A robot's cells and power board shall go in as one unit, wired beforehand. In mm from the deck's top face under the drive axle's middle: x left, y rearward, z up.

- The unit slides in from the rear between walls at x ±46.5. It passes over a ledge 4 high that begins at y 13, then drops onto the deck.
- M3 screws come up through the deck at (−11, 0) and (14.5, −32).
- Cell holder: flat base 62.4 × 58, centred on (−15, 0), with countersunk M3 screws at x 7.5 and −37.5 on y 0.
- Power board: 70 long, 38 high, upright, parts facing inward. Its back is at x 40, its centre at y −12, z 24.8. It has 2.2 mm tapping screws at ±31 and ±15 from the centre.
- Motor bracket heads, 3 thick, 17.4 long and 3.5 high, stand on the deck at (±29.4, −20.5).
- Holder and cells weigh 108 g and are shaken at 5 g.
- Five a year.

Two directions meet here: cells lie flat and the board stands upright. I print an L in PLA, with a floor under the holder and a wall behind the board.

The floor is 4 mm thick, the length of the M3 inserts, which take the holder's screws from above and the deck's from below. Its top also lies above the 3.5 mm bracket heads. A slot clears the right one, and the floor is left open round the left one. Shaking loads the floor with only 0.108 × 5 × 9.81 = 5.3 N.

The board reaches back 10 mm past the ledge's front edge. Its 3.2 mm wall therefore runs on over the ledge, 0.4 mm clear of it. Four bosses hold the board 3 mm off the wall, which has a 50 × 20 mm window. Bevelled front corners guide the tray between the body's walls. It prints on its floor, with supports under the wall's overhang, the window and the bosses.

The part in build123d (millimetres):

```python
"""Supply tray. Its underside lies on z = 0, and its floor's top is level with the ledge."""

from build123d import *

SIDES = (1, -1)  # left, right
TAP_PILOT = 1.7
BOSS_D = 7
INSERT_D = 4
PLAY = 0.2  # each side, round printed pieces
TYRE_R = 33
AXLE_Z = TYRE_R
GEARBOX_X = 40.3
GEARBOX_W = 18.8
GEARBOX_H = 22.4
FIX_Y = -20.5
DECK_T = 3
DECK_Z = AXLE_Z + GEARBOX_H / 2
DECK_TOP = DECK_Z + DECK_T
TAB_HEAD_W = 17.4
TAB_X = (GEARBOX_X - GEARBOX_W / 2 - DECK_T, GEARBOX_X + GEARBOX_W / 2)  # the inboard face of each
TRAY_HOLES = [(-11, 0), (14.5, -32)]
SHELL_HALF = 49.5
WALL = 3
BAY_HALF = SHELL_HALF - WALL
FLOOR_T, LEDGE_Y = 4, 13
FLOOR_TOP = DECK_TOP + FLOOR_T
HOLDER_X = -15
HOLDER_SIZE = (62.4, 58, 15.5)
CELL_PITCH = 15
HOLDER_BASE_T = 2.4
TRAY_HALF, TRAY_BACK, TRAY_BAR_Y, TRAY_FRONT = BAY_HALF - 0.3, LEDGE_Y - 0.3, (-48, -31), -36
TRAY_WALL, TRAY_STAND_OFF, TRAY_LEAD_IN, TRAY_WINDOW = 3.2, 3, 3, (50, 20)
POWER_SIZE, POWER_AT = (70, 38), (40, -12, 72)
POWER_HOLES = [(a * 31, b * 15) for a in SIDES for b in SIDES]
ON_BASE = (Align.CENTER, Align.CENTER, Align.MIN)
CUT = Mode.SUBTRACT


def rod(start, way, d, length, mode=Mode.ADD):
    """A cylinder from a point, along a direction."""
    with Locations(Plane(start, z_dir=way)):
        Cylinder(d / 2, length, align=ON_BASE, mode=mode)


X = Vector(1, 0, 0)
Z = Vector(0, 0, 1)
HOLDER_PLACE = Pos(HOLDER_X, 0, FLOOR_TOP)
CELLS = [((1.5 - k) * CELL_PITCH, (-1) ** k) for k in range(4)]  # x in the holder, and the way along y that plus points
HOLDER_SCREWS = [HOLDER_PLACE * Pos(x, 0, HOLDER_BASE_T) for x, _ in CELLS[::3]]

board_x, board_y, board_z = Vector(POWER_AT) - Z * DECK_TOP
holder_edge, wall_x = HOLDER_X + HOLDER_SIZE[0] / 2, TRAY_HALF - TRAY_WALL
bar_front, bar_back = TRAY_BAR_Y
board_back, board_top = board_y + POWER_SIZE[0] / 2, board_z + POWER_SIZE[1] / 2
with BuildPart() as tray:
    with BuildSketch():
        Polygon((-TRAY_HALF, TRAY_BACK), (-TRAY_HALF, TRAY_FRONT + TRAY_LEAD_IN), (TRAY_LEAD_IN - TRAY_HALF, TRAY_FRONT), (bar_front - TRAY_FRONT, TRAY_FRONT), (0, bar_front),
                (TRAY_HALF, bar_front), (TRAY_HALF, TRAY_BACK), (board_x, TRAY_BACK), (board_x, bar_back), (holder_edge + BOSS_D, bar_back),
                (holder_edge, bar_back + BOSS_D), (holder_edge, TRAY_BACK), align=None)
        with Locations((-TAB_X[0] - DECK_T / 2, FIX_Y)):
            RectangleRounded(DECK_T + 2, TAB_HEAD_W + 2, 1, mode=CUT)
        with Locations([*TRAY_HOLES, *[(place.position.X, place.position.Y) for place in HOLDER_SCREWS]]):
            Circle(INSERT_D / 2, mode=CUT)
    extrude(amount=FLOOR_T)
    # the wall behind the power board reaches back over the ledge
    with BuildSketch(Plane.YZ.offset(wall_x)):
        over = FLOOR_T + 2 * PLAY
        Polygon((bar_front, 0), (TRAY_BACK, 0), (TRAY_BACK, over), (board_back, over), (board_back, board_top), (bar_front, board_top), align=None)
        with Locations((board_y, board_z)):
            SlotOverall(*TRAY_WINDOW, mode=CUT)
    extrude(amount=TRAY_WALL)
    chamfer(tray.edges().filter_by(Axis.Z).group_by(Axis.X)[-1].sort_by(Axis.Y)[0], 1)
    for u, v in POWER_HOLES:
        rod((board_x, board_y + u, board_z + v), X, BOSS_D, TRAY_STAND_OFF)
        rod((board_x, board_y + u, board_z + v), X, TAP_PILOT, TRAY_STAND_OFF + TRAY_WALL, CUT)

result = tray.part
```
